Design the wheel that brings drive to a steel pinion pressed into it, in a small servo. Heights are from the pinion's shoulder, which rests on the wheel; its spigot is 3.21 mm across, reaches down to -2.8 mm and rests there on a fixed post round the same axis, which is 3.8 mm wide down to -5.2 mm and 7 mm wide below. The driving pinion, 9.4 mm away, has 9 teeth of module 0.4 at 20°, shifted outward by 0.35 module, from -6.9 to -4.7 mm; a 15.4 mm gear on its axis lies below -6.9 mm, a 7.3 mm pinion above it from -4.7 mm, and a 15.3 mm gear from +0.5 mm. Torque is 0.12 N m stalled, at 50,000 wheels a year.

The teeth must sit low, at the driving pinion, while the spigot ends above the post. The wheel is therefore a hollow hub with a rim at its foot. The hub is 7.8 mm inside, 0.4 mm a side clear of the post, and 10 mm outside. That leaves 0.75 mm to the 7.3 mm pinion.

Centres of 9.4 mm give 38 teeth, shifted inward by 0.35 module. The rim runs from -6.4 to -5.2 mm, 0.5 mm above the gear below it. At stall it carries 0.12 N m / 7.6 mm = 16 N, or 33 MPa over face and module before the tooth-form factor. Free-cutting brass holds that and turns quickly.

A 2.6 mm web with a 3.175 mm reamed bore grips the spigot. It stops 0.2 mm short of the spigot's end, so the steel takes the thrust. Hub, rim and bore are turned in one chucking so that they run true. The hollow is turned from the other side, and the teeth are hobbed last.

The part in CadQuery (millimetres):

```python
"""Wheel B."""

import math
import cadquery as cq

LEAD_IN = 0.3
FACE_A = 1.0  # motor to gear A
MODULE, TEETH, SHIFT, FACE_B, BACKLASH = 0.4, 38, -0.35, 1.2, 0.08  # gear A to gear B; the wheel's teeth are thinned by the backlash
FACE_OUT = 4.7  # gear C to the output
PRESSURE_ANGLE = 20
DECK_Z, DECK_T = 22.6, 1.2
SOCKET_Z = 28.4
BUSH_L = 1.8
FACE_GAP = 0.5
BREAK = 0.1
NOSE_R = 0.2
BORE_B = 25.4 / 8
GEAR_A_Z = DECK_Z - DECK_T + BUSH_L + FACE_A + BREAK  # each gear's height is that of its pinion's shoulder
OUTPUT_Z = GEAR_A_Z + FACE_B + 2 * FACE_GAP
GEAR_B_Z = OUTPUT_Z + FACE_OUT
SPIGOT_B = GEAR_B_Z - SOCKET_Z
HUB_D, HUB_ROOM_D = 10, 7.8  # gear B's hollow hub
HUB_H, HUB_WEB = GEAR_B_Z - GEAR_A_Z - FACE_GAP, SPIGOT_B - 2 * BREAK


def tip_diameter(module, teeth, shift):
    return module * (teeth + 2 + 2 * shift)


def tooth_gaps(z, height, module, teeth, shift, backlash, tip):
    """The gaps between involute teeth, cut a little past the tip circle; a tooth points along +x."""
    pressure = math.radians(PRESSURE_ANGLE)
    base, root, out = module * teeth / 2 * math.cos(pressure), module * (teeth / 2 - 1.25 + shift), tip / 2 + 0.05 * module
    thick = module * (math.pi / 2 + 2 * shift * math.tan(pressure)) - backlash

    def flank(radius, side):
        roll = math.acos(min(base / radius, 1))
        half = math.pi / teeth - thick / (module * teeth) - (math.tan(pressure) - pressure) + (math.tan(roll) - roll)
        return radius * math.cos(half), side * radius * math.sin(half)

    foot = root + module / 5  # below it the root is round
    radii = [base + (out - base) * share for share in (0, 0.08, 0.25, 0.55, 1)]
    gap = (
        cq.Workplane("XY", origin=(0, 0, z))
        .moveTo(*flank(foot, 1))
        .lineTo(*flank(base, 1))
        .spline([flank(radius, 1) for radius in radii[1:]], includeCurrent=True)
        .threePointArc((out, 0), flank(out, -1))
        .spline([flank(radius, -1) for radius in radii[-2::-1]], includeCurrent=True)
        .lineTo(*flank(foot, -1))
        .threePointArc((root, 0), flank(foot, 1))
        .close()
        .extrude(height)
    )
    return cq.Workplane("XY").polarArray(0, 180 / teeth, 360, teeth).eachpoint(gap.val())


def is_round_edge(edge, z, diameter):
    """Whether an edge is the circle of that diameter round the axis at a height."""
    return (edge.Center() - cq.Vector(0, 0, z)).Length < 1e-3 and abs(edge.radius() - diameter / 2) < 1e-3


wheel_d = tip_diameter(MODULE, TEETH, SHIFT)
bore, hub, room, tip, rim = BORE_B / 2, HUB_D / 2, HUB_ROOM_D / 2, wheel_d / 2, FACE_B - HUB_H
gear = (
    cq.Workplane("XZ")
    .polyline([(bore, -HUB_WEB), (room, -HUB_WEB), (room, -HUB_H), (tip, -HUB_H), (tip, rim), (hub, rim),
               (hub, -LEAD_IN), (hub - LEAD_IN, 0), (bore + NOSE_R, 0), (bore, -NOSE_R)])
    .close()
    .revolve(360, (0, 0), (0, 1))
    .edges("%CIRCLE")
    .filter(lambda e: is_round_edge(e, rim, HUB_D) or is_round_edge(e, -HUB_WEB, HUB_ROOM_D))
    .fillet(NOSE_R)
    .cut(tooth_gaps(-HUB_H, FACE_B, MODULE, TEETH, SHIFT, BACKLASH, wheel_d))
)

result = gear
```
